A child turns a toy robot's torso on its pelvis by hand. This is the front half of the ring between them; the back half carries the end stop. Datum: the vertical turning axis at the pelvis's top face.
- Pelvis top: 2.7 mm thick, with a 24.3 mm round hole. It must hold the ring down.
- Torso floor: from 12 to 14.7 mm up, with a 24.2 mm square hole. Above it the torso is hollow, about 60 mm across. The torso must not turn on the ring.
- A spring leaf stands across the front of the pelvis, its face 17.3 mm from the axis, centred 6.5 mm down, with a 0.9 mm ridge. It should click at 0, 7 and 14 degrees each way.
- Back half: sockets 5.4 mm across at 21 mm each side of the axis, 6 mm up. Their tubes, 8 mm across, stand 1.2 mm forward of the joint and take 2.6 x 8 mm thread-forming screws from behind.
- Two motor leads pass through, with plugs 9 mm across the corners.
- About 6 N hangs on it when the robot is lifted by its head.
- 60,000 a year, visible between the shells.

The pelvis and torso halves close round this piece, so it needs only flanges to hold them together.

- Below, a round neck of 24 mm turns in the pelvis's hole with 0.15 mm of play a side. A flange of 17 mm radius sits under the top plate with 0.2 mm to spare.
- Above, a 24 mm square neck and a 32 mm square flange lock into the torso, so the two turn together.
- The flange has seven notches across its front, about 7 degrees apart. They cover the 14 degrees each way; the rest of the rim needs none.
- A 20.4 mm bore takes the leads and leaves 1.8 mm of neck wall.
- The visible ring is 60 mm across at its foot and 64 at its top, with 1.5 mm walls. Webs tie its two screw posts to the wall.

Splitting the ring front and back lets a two-plate mould form both flanges in ABS without slides.

The part in CadQuery (millimetres):

```python
"""Waist front. Heights are from the ground: the brief's datum is at z = 225. The front faces -y."""

import math
import cadquery as cq

THIN_WALL, RIB = 1.5, 1.3
DRAFT, RIB_DRAFT, PIN_DRAFT = 1.0, 0.6, 0.55
SCREW = dict(pilot=2.08, post=5.2)
SPIGOT = 1.2
TWIST_POSE = 7
WAIST_RING = [(30, 225.3), (32, 236.7)]
WAIST_NECK, WAIST_BORE, WAIST_FLANGE, WAIST_FLANGE_Z = 12, 10.2, 17, (217.5, 222.1)
WAIST_SCREWS = [(s * 21, 0, 231) for s in (1, -1)]
NOTCH = 0.5
NOTCH_HALF = 0.6
WAIST_STUB = dict(neck=(12, 12), flange=(16, 16), levels=(236, 239.9, 241.9))


def tan(degrees):
    return math.tan(math.radians(degrees))


def block(half, deep, bottom, top, draft=DRAFT):
    """A block from the parting plane to the front, narrowing by the draft."""
    return (
        cq.Workplane("XZ", origin=(0, 0, (bottom + top) / 2))
        .rect(2 * half, top - bottom)
        .extrude(deep, taper=draft)
    )


def turned(profile, at):
    """A profile of (radius, depth) revolved about an axis that runs to the front."""
    points = [(0, -profile[0][1]), *((r, -d) for r, d in profile), (0, -profile[-1][1])]
    return cq.Workplane("XY", origin=at).polyline(points).close().revolve(360, (0, 0), (0, 1))


def rib(x, width, start=0):
    """A rib that stands on the half shell's wall and narrows toward start, where it has this width."""
    near, far = width / 2, width / 2 + tan(RIB_DRAFT) * (70 - start)
    return (
        cq.Workplane("XY", origin=(0, 0, WAIST_RING[0][1]))
        .polyline([(x - near, -start), (x + near, -start), (x + far, -70), (x - far, -70)])
        .close()
        .extrude(WAIST_RING[1][1] - WAIST_RING[0][1])
    )


def ring_radius(z, grow=0):
    (r0, z0), (r1, z1) = WAIST_RING
    slope = (r1 - r0) / (z1 - z0)
    return r0 + (z - z0) * slope + grow * math.hypot(1, slope)


def waist_skin(grow=0):
    """The front half of the waist ring; its flat ends lean by the draft."""
    bottom, top = WAIST_RING[0][1] - grow, WAIST_RING[1][1] + grow
    z0, z1 = bottom - 0.5, top + 0.5
    cone = (
        cq.Workplane("YZ")
        .polyline([(0, z0), (ring_radius(z0, grow), z0), (ring_radius(z1, grow), z1), (0, z1)])
        .close()
        .revolve(360, (0, 0), (0, 1))
    )
    return cone.intersect(block(60, 60, bottom, top, RIB_DRAFT))


WAIST_CLICKS = round(360 / TWIST_POSE)

# the flange, with its detent notches at the front
low, high = WAIST_FLANGE_Z
step = NOTCH_HALF / WAIST_FLANGE
rim = []
for k in range(-3, 4):
    middle = math.radians(270 + 360 * k / WAIST_CLICKS)
    for r, a in ((WAIST_FLANGE, middle - step), (WAIST_FLANGE - NOTCH, middle), (WAIST_FLANGE, middle + step)):
        rim.append((r * math.cos(a), r * math.sin(a)))
rim += [(12, -12), (16.8, 0), (-16.8, 0), (-12, -12)]
flange = (
    cq.Workplane("XY", origin=(0, 0, low - 1))
    .polyline(rim)
    .close()
    .extrude(high - low + 2)
    .intersect(block(20, 20, low, high, RIB_DRAFT))
)

neck = (
    cq.Workplane("XY", origin=(0, 0, high - 1))
    .moveTo(-WAIST_NECK, 0)
    .threePointArc((0, -WAIST_NECK), (WAIST_NECK, 0))
    .close()
    .extrude(WAIST_RING[0][1] + 1 - (high - 1))
)

# a square neck and its flange, which two half shells trap
levels = WAIST_STUB["levels"]
stub = block(*WAIST_STUB["neck"], levels[0], (levels[1] + levels[2]) / 2).union(
    block(*WAIST_STUB["flange"], levels[1], levels[2])
)

room = waist_skin(-THIN_WALL)
for s in (1, -1):
    room = room.cut(rib(s * 21, 2.4, SPIGOT + 0.3))
    room = room.cut(rib(s * (WAIST_NECK + (0.2 - RIB) / 2), RIB + 0.2))  # they tie the stub to the neck

bore = cq.Workplane("XY", origin=(0, 0, 210)).circle(WAIST_BORE).extrude(40)

result = waist_skin().union(neck).union(flange).union(stub).cut(room).cut(bore)

# posts, cored down to the wall
for spot in WAIST_SCREWS:
    radius = SCREW["post"] / 2
    post = turned([(radius, 0), (radius + tan(RIB_DRAFT) * 70, 70)], spot)
    result = result.union(post.intersect(waist_skin(-THIN_WALL / 2)))

# the holes for thread-forming screws, with their lead-ins
for spot in WAIST_SCREWS:
    radius = SCREW["pilot"] / 2
    reach = math.sqrt(ring_radius(spot[2], -THIN_WALL) ** 2 - spot[0] ** 2)
    depth = min(reach - 0.5, 10.5 * SCREW["pilot"])
    pilot = turned([(radius + 0.6, -0.3), (radius, 0.3), (radius - tan(PIN_DRAFT) * depth, depth)], spot)
    result = result.cut(pilot)
```
